Fixed half of a small clamp-on vise: it grips a table's edge and guides a moving jaw. Datum: x from the jaw screw's shoulder, z from the guide's base plane.

- **Jaw screw:** along x at z 13; 8 mm shank, 9.5 mm shoulder at x 0, 12 mm clip at x 10.5, end at x 72.
- **Moving jaw:** face 36 mm wide, z 22 to 30.5, at x 22.5 when closed. Its T-slot starts 11.5 mm behind that face and is 8.2 mm wide below z 3.2 and 15.2 mm wide up to z 6.4. Sole and lips slope 1 degree from the middle. Opening: 30 mm.
- **Table screw:** M8 x 1.25, vertical, at x 42, with a 17 mm pad 3.4 mm high.
- **Table:** up to 30 mm thick, square edge.
- **Loads:** 600 N at the table screw; 760 N at the jaws.
- Indoors, damp hands; low cost and mass.
- 100,000 a year.

The jaw, guide and clamp frame have to be one light, cheap piece, so I die-cast it in aluminium A380 and paint it. The die parts on the middle plane, so the T-rail's undercuts open sideways and need no milling. One slide forms the flat jaw face and the seat on the table. Only the two screw holes are drilled.

The rail is 15 mm wide on an 8 mm neck, which leaves 0.1 mm of play on each side. It starts at x 33.5, just ahead of the closed jaw's slot, and runs to the plate's tip at 72.5.

The plate is 5.5 mm thick at the spine. With the table bearing above the screw, 600 N x 16.5 mm on a section 25 mm wide gives about 80 MPa, before the R3 corner's own peak. The spine is a 1.5 mm web between two flanges, and the web thickens to about 7 mm toward the heel. A blind core hole keeps the post's foot from freezing porous.

CAD program (CadQuery, mm):

```python
"""Body."""

import cadquery as cq
from math import cos, radians, tan

DRAFT = 1
DRAFT_RIB = 2
DRAFT_INSIDE = 3.5
EDGE_R = 0.6
ROOT_R = 0.8
CORNER_R = 1.2
LAP = 1  # features run this far into each other
THREAD = 8
COUNTERSINK = 8.6
SCREW_Z = 13
JAW_LENGTH, JAW_BOTTOM, JAW_TOP = 12, 22, 30.5
JAW_WIDTH = 36
JAW_Z = (JAW_BOTTOM + JAW_TOP) / 2
GROOVE_DEPTH, PIN_GROOVE_DEPTH = 0.7, 0.5
PLATE_LENGTH, PLATE_WIDTH, PLATE_TIP_R = 72.5, 25, 10
PLATE_END_T, TAPER_X = 4.8, 15
PLATE_T, SEAT_Z, SEAT_R = 5.8, -5.5, 3
POST_T, POST_TOP, POST_ROOT_R, POST_THROAT_R = 10, 20.3, 2, 3
POST_WIDTH, BORE = 16, 8.1
CORE_D, CORE_Z, CORE_DEPTH = 4.5, 3.5, 11  # cores the post's foot from the far side, on its neutral axis
KNEE_X, KNEE_Z, SLOPE_TOP = 3.5, 21.3, 29
FACE_X, FACE_EDGE_R, HEAD_END_R = 22.5, 0.8, 1
JAW_BACK_X = FACE_X - JAW_LENGTH
RAIL_START, RAIL_UNDER, RAIL_TOP, RAIL_NOSE_R = 33.5, 3.3, 6.3, 4
RAIL_WIDTH, RAIL_NECK = 15, 8  # T-section
LIP_ROOT_R = 1  # where the sliding jaw's lips meet its walls, and on the rail's edges that run there
SPINE_X, ARM_TOP, THROAT_R = 22.5, -43.5, 6
ARM_BOTTOM, ARM_FLANGE_T = -52, 3
BACK_X, BACK_ANGLE, HEEL_R = 1, 13, 6.5
FLANGE_WIDTH, FLANGE_T, FLANGE_ROOT_R, RIB_WIDTH, RIB_T = 16, 2.6, 2.5, 12, 2
WEB_T, HEEL_WEB_T, WEB_FLARE_Z = 1.5, 8, -22  # the web thickens toward the heel, where the load is highest
BOSS_X, BOSS_START, BOSS_END, BOSS_R = 42, 36, 50.5, 6


def outline(*corners):
    """A sketch through the corners (u, v) or (u, v, radius)."""
    sketch = cq.Sketch().face(cq.Wire.makePolygon([corner[:2] for corner in corners], close=True))
    for u, v, radius in (corner for corner in corners if len(corner) == 3):
        sketch = sketch.vertices(cq.selectors.NearestToPointSelector((u, v, 0))).fillet(radius).reset()
    return sketch


def oblong(u0, u1, v0, v1, radius=CORNER_R):
    """A rounded rectangle between two pairs of limits."""
    return outline((u0, v0, radius), (u1, v0, radius), (u1, v1, radius), (u0, v1, radius))


def symmetric(*half):
    """A sketch through the corners of one half, and their mirror images about the v axis."""
    return outline(*half, *[(-u, *rest) for u, *rest in reversed(half) if u])


def slope(run, angle=DRAFT):
    """How far a drafted face leans over a run."""
    return run * tan(radians(angle))


def drafted(sketch, depth, angle=DRAFT, edge=EDGE_R):
    """A sketch raised from the middle plane with draft, its far edges rounded."""
    block = cq.Workplane("XZ").placeSketch(sketch).extrude(depth, taper=angle)
    return near_face(block).edges().fillet(edge) if edge else block


def near_face(part):
    return part.faces("<Y")


def nearest_edge(part, point):
    """The edge of a part that runs closest to a point."""
    vertex = cq.Vertex.makeVertex(*point)
    return part.newObject([min(part.edges().vals(), key=vertex.distance)])


def throat():
    """The inside of the C-frame: the flat seat on the table, the spine and the arm's top, with draft toward the tip."""
    end = PLATE_LENGTH + LAP
    lean = slope(end - SPINE_X)
    side = outline((end, SEAT_Z + lean), (SPINE_X, SEAT_Z, SEAT_R),
                   (SPINE_X, ARM_TOP, THROAT_R), (end, ARM_TOP - lean))
    return cq.Workplane("XZ").placeSketch(side).extrude(PLATE_WIDTH, both=True)


def half_plate():
    """The plate that lies on the table, with its rounded tip and flat seat."""
    side = outline((0, -PLATE_END_T, CORNER_R), (TAPER_X, -PLATE_T, PLATE_TIP_R), (SPINE_X, -PLATE_T, PLATE_TIP_R),
                   (PLATE_LENGTH, slope(PLATE_LENGTH - SPINE_X) - PLATE_T), (PLATE_LENGTH, 0), (0, 0, CORNER_R))
    plate = drafted(side, PLATE_WIDTH / 2, edge=0)
    plate = near_face(plate).edges(">X").fillet(PLATE_TIP_R)
    plate = near_face(plate).edges("<X").fillet(EDGE_R)
    return plate.cut(throat())


def half_rail():
    """The T-rail, which rises from the plate in a blend."""
    toe, neck, edge = RAIL_START - RAIL_NOSE_R - LAP, RAIL_NECK / 2, RAIL_WIDTH / 2
    side = outline((toe, -LAP), (toe, 0), (RAIL_START, 0, RAIL_NOSE_R), (RAIL_START, RAIL_TOP, CORNER_R),
                   (PLATE_LENGTH, RAIL_TOP), (PLATE_LENGTH, -LAP))
    section = symmetric((neck + LAP, -LAP), (neck + LAP, -slope(neck + LAP)), (neck, -slope(neck), ROOT_R),
                        (neck, RAIL_UNDER + slope(neck), ROOT_R), (edge, RAIL_UNDER + slope(edge), LIP_ROOT_R),
                        (edge, RAIL_TOP - slope(edge), EDGE_R), (0, RAIL_TOP))
    rail = drafted(side, PLATE_WIDTH / 2, edge=0)
    rail = near_face(rail).edges(">X").fillet(PLATE_TIP_R)
    return rail.intersect(cq.Workplane("YZ").placeSketch(section).extrude(PLATE_LENGTH + LAP))


def half_c_frame():
    """Spine and arm: a web between the inner flange, which ends in the boss, and the outer rib."""
    top, rib_z = -PLATE_T / 2, ARM_BOTTOM + RIB_T
    flange_x, flange_z = SPINE_X - FLANGE_T, ARM_TOP - ARM_FLANGE_T
    root_x = flange_x - FLANGE_ROOT_R - LAP

    def back(z, inset=0):
        lean = radians(BACK_ANGLE)
        return BACK_X - (z + PLATE_END_T) * tan(lean) + inset / cos(lean), z

    flange = outline((BOSS_END, top), (BOSS_END, ARM_BOTTOM), (BOSS_START, ARM_BOTTOM),
                     (BOSS_START, flange_z, CORNER_R), (flange_x, flange_z, THROAT_R + FLANGE_T),
                     (flange_x, -PLATE_T, FLANGE_ROOT_R), (root_x, -PLATE_T), (root_x, top))
    rib = outline(back(top), (*back(ARM_BOTTOM), HEEL_R), (BOSS_X, ARM_BOTTOM), (BOSS_X, rib_z),
                  (*back(rib_z, RIB_T), HEEL_R - RIB_T), back(top, RIB_T))
    web = outline(back(top, LAP), (*back(rib_z - LAP, LAP), HEEL_R - LAP), (BOSS_X, rib_z - LAP), (BOSS_X, flange_z + LAP),
                  (flange_x + LAP, flange_z + LAP, THROAT_R + LAP), (flange_x + LAP, top))
    wedge = (
        cq.Workplane("YZ")
        .moveTo(0, ARM_BOTTOM)
        .lineTo(0, top)
        .lineTo(-WEB_T / 2, top)
        .lineTo(-WEB_T / 2, WEB_FLARE_Z)
        .tangentArcPoint((-HEEL_WEB_T / 2, ARM_BOTTOM), relative=False)
        .close()
        .extrude(BOSS_END)
        .intersect(cq.Workplane("XZ").placeSketch(web).extrude(HEEL_WEB_T, both=True))
    )
    frame = drafted(flange, FLANGE_WIDTH / 2, edge=0)
    frame = near_face(frame).edges(">X").fillet(BOSS_R).cut(throat())
    below_plate = cq.selectors.BoxSelector((0, -PLATE_WIDTH, ARM_BOTTOM), (BOSS_X, 0, -PLATE_T - LAP / 2))
    frame = near_face(frame).edges(below_plate).fillet(EDGE_R)
    return frame.union(drafted(rib, RIB_WIDTH / 2, DRAFT_RIB)).union(wedge)


def face_grooves(x):
    """The crossed V-grooves in a jaw face at x."""
    pin_groove = (
        cq.Workplane("XY", origin=(x, 0, JAW_BOTTOM))
        .polygon(4, 2 * PIN_GROOVE_DEPTH)
        .extrude(JAW_LENGTH)
    )
    return (
        cq.Workplane("XZ", origin=(x, 0, JAW_Z))
        .polygon(4, 2 * GROOVE_DEPTH)
        .extrude(JAW_WIDTH, both=True)
        .union(pin_groove)
    )


def fixed_head():
    """The fixed jaw's head, drafted toward its ends except on the face, which is flat."""
    beyond_face = (
        cq.Workplane("YZ", origin=(FACE_X, 0, 0))
        .rect(2 * JAW_WIDTH, 4 * JAW_TOP)
        .extrude(2 * JAW_LENGTH)
    )
    return (
        drafted(oblong(JAW_BACK_X, FACE_X + JAW_LENGTH, JAW_BOTTOM, JAW_TOP), JAW_WIDTH / 2, edge=HEAD_END_R)
        .mirror("XZ", union=True)
        .cut(beyond_face)
        .faces(">X").edges().fillet(FACE_EDGE_R)
        .cut(face_grooves(FACE_X))
    )


def post_core():
    """The blind hole that keeps the post's foot from freezing porous."""
    return (
        cq.Workplane("XZ", origin=(POST_T / 2, POST_WIDTH / 2, CORE_Z))
        .circle(CORE_D / 2)
        .extrude(CORE_DEPTH, taper=DRAFT_INSIDE)
        .faces("<Y").edges().fillet(CORNER_R)
    )


def make_body_casting():
    """The body as it leaves the die, which parts on its middle plane."""
    toe, brow = POST_T + 2 * POST_ROOT_R, POST_T + 2 * POST_THROAT_R
    post = outline((0, -PLATE_T / 2), (toe, -PLATE_T / 2), (toe, 0), (POST_T, 0, POST_ROOT_R),
                   (POST_T, JAW_BOTTOM, POST_THROAT_R), (brow, JAW_BOTTOM), (brow, SLOPE_TOP), (JAW_BACK_X, SLOPE_TOP),
                   (KNEE_X, KNEE_Z, CORNER_R), (0, POST_TOP, CORNER_R))
    # Plate and C-frame, blended at the rib's root and all round the web
    body = half_plate().union(half_c_frame())
    body = nearest_edge(body, (BACK_X + RIB_T / 2, -RIB_WIDTH / 2, -PLATE_END_T)).fillet(ROOT_R)
    body = nearest_edge(body, (SPINE_X - FLANGE_T, -WEB_T / 2, WEB_FLARE_Z + LAP)).fillet(ROOT_R)
    # Rail, post and fixed jaw
    return (
        body.union(half_rail())
        .union(drafted(post, POST_WIDTH / 2))
        .mirror("XZ", union=True)
        .union(fixed_head())
        .cut(post_core())
    )


# Bore for the jaw screw, and M8 for the table screw
result = (
    make_body_casting()
    .copyWorkplane(cq.Workplane("ZY", origin=(-LAP, 0, SCREW_Z)))
    .hole(BORE, POST_T + 2 * LAP)
    .copyWorkplane(cq.Workplane("YX", origin=(BOSS_X, 0, ARM_BOTTOM - LAP)))
    .cskHole(THREAD, COUNTERSINK + 2 * LAP, 90, ARM_TOP - ARM_BOTTOM + LAP)
)
```
